Design the spring that drives a small clockwork toy. It sits in a flat drum around the winding arbor.

- Arbor: 5.0 mm core with a raised hook, 1.2 mm high and standing out 0.55 mm, at mid-height.
- Drum: 35.4 mm inside, 4.4 mm between its covers. The 0.3 mm wall has one full-height gap, 1.4 mm wide, with about 2 mm of free room outside it.
- The arbor winds; the drum is driven.
- Five turns of winding from run down, then a firm end.
- About 55 N mm when fully wound, falling evenly. The toy needs about 22 N mm to move.
- Must survive 80 N mm at the arbor, and repeated full winding without going slack.
- Dry, lightly oiled; 100,000 a year.

Five turns to 55 N mm means 11 N mm a turn. Strip of 4.2 × 0.25 mm, about 650 mm long, gives E·b·t³/12L = 1.74 N mm per radian, which is that rate. The width leaves 0.1 mm to each cover.

Fully wound, the bending stress averages 6 × 55/(4.2 × 0.25²) = 1,260 MPa, so the strip is tempered spring steel, coiled cold. It is formed to some 15 free turns and packs to about 20 around the core, so the coils themselves end the winding. The free coils are wound close enough that no part strains beyond 0.69%, about 1,430 MPa, before they shut.

A 2.2 mm eye at the inner end catches the arbor's hook. At 80 N mm the pull is about 30 N on two 1.0 mm bridges, 61 MPa. The outer end runs straight to the wall, passes the gap and hooks back outside it.

The model, in CadQuery:

```python
"""Mainspring, run down. The arbor's axis is Z, and z = 0 is the ground under the toy, so the drum's room between its covers starts at z = 17.2."""

from math import acos, atan2, cos, degrees, pi, radians, sin, sqrt
import cadquery as cq

CORE_D = 5.0
BARB_ANGLE = -60
TOOTH_T = 0.6
TOOTH_Z = 16.6  # underside of the drum's lower cover, which is TOOTH_T thick
BARREL_Z = TOOTH_Z + TOOTH_T
BARREL_H = 4.4
SPRING_T, SPRING_W, SPRING_HALF_TURNS, HOOK_AT, HOOK_R, HOOK_L = 0.25, 4.2, 30, 17.3, 1.2, 2.5
SPRING_STRAIN = 0.0069  # the most in the strip, from run down to tight: the coils close before it takes a set
SPRING_PITCH, INNER_HALF_TURNS = 0.45, 14  # the innermost coils, run down, lie no further apart
EYE_D = 2.2  # the hole that catches on the arbor's hook
SPRING_Z = BARREL_Z + (BARREL_H - SPRING_W) / 2


def turn(v, angle):
    c, s = cos(radians(angle)), sin(radians(angle))
    return cq.Vector(v.x * c - v.y * s, v.x * s + v.y * c)


def flanks(start, heading, steps, t):
    """Both sides of a strip, as the points of each straight (a length) and bend (angle, radius of its middle)."""
    at, way, sides = cq.Vector(*start), turn(cq.Vector(1, 0), heading), ([], [])
    for step in steps:
        left = cq.Vector(-way.y, way.x)
        if isinstance(step, tuple):
            angle, radius = step
            centre = at + left * (radius if angle > 0 else -radius)
            spots = [(centre + turn(at - centre, angle * f), turn(left, angle * f)) for f in (0, 0.5, 1)]
            way = turn(way, angle)
        else:
            spots = [(at, left), (at + way * step, left)]
        at = spots[-1][0]
        for side, off in zip(sides, (t / 2, -t / 2)):
            side.append([p + n * off for p, n in spots])
    return sides


def run(wp, points):
    if len(points) == 2:
        return wp.lineTo(points[1].x, points[1].y)
    return wp.threePointArc(points[1].toTuple()[:2], points[2].toTuple()[:2])


def band(wp, start, heading, steps, t):
    """The section of a bent strip."""
    left, right = flanks(start, heading, steps, t)
    wp = wp.moveTo(left[0][0].x, left[0][0].y)
    for points in left:
        wp = run(wp, points)
    wp = wp.lineTo(right[-1][-1].x, right[-1][-1].y)
    for points in reversed(right):
        wp = run(wp, points[::-1])
    return wp.close()


def length(steps):
    return sum(radians(abs(s[0])) * s[1] if isinstance(s, tuple) else s for s in steps)


SPRING_START = (CORE_D / 2 + SPRING_T / 2 + 0.03, 0)
EYE_ANGLE = BARB_ANGLE - 16  # the eye's edge toward the spring's end lies against the hook


def spring_steps():
    """Half a turn on the arbor's core, half turns that open outward, a straight tail, and the hook round the drum's wall."""
    coils = [(-180, SPRING_START[0])]
    for k in range(1, SPRING_HALF_TURNS):
        tight = sqrt((SPRING_START[0] - SPRING_T / 2) ** 2 + SPRING_T * length(coils) / pi)
        radius = 1 / (1 / tight - 2 * SPRING_STRAIN / SPRING_T)
        if 1 < k < INNER_HALF_TURNS:
            radius = min(radius, coils[-1][1] + SPRING_PITCH / 2)
        coils.append((-180, radius))
    reach = cq.Vector(HOOK_AT + radius, 0) - flanks(SPRING_START, -90, coils, 0)[0][-1][-1]  # from the last coil's centre to the hook's
    slant = degrees(acos((radius + HOOK_R) / reach.Length) + atan2(reach.y, reach.x))
    return [*coils[:-1], (slant - 180, radius), sqrt(reach.Length**2 - (radius + HOOK_R) ** 2), (180 - slant, HOOK_R), HOOK_L]


eye_plane = cq.Plane(
    origin=(0, 0, SPRING_Z + SPRING_W / 2),
    xDir=(0, 0, 1),
    normal=(cos(radians(EYE_ANGLE)), sin(radians(EYE_ANGLE)), 0),
)
eye = cq.Workplane(eye_plane).circle(EYE_D / 2).extrude(SPRING_START[0] + SPRING_T)

spring = (
    band(cq.Workplane("XY", origin=(0, 0, SPRING_Z)), SPRING_START, -90, spring_steps(), SPRING_T)
    .extrude(SPRING_W)
    .cut(eye)
)

result = spring
```
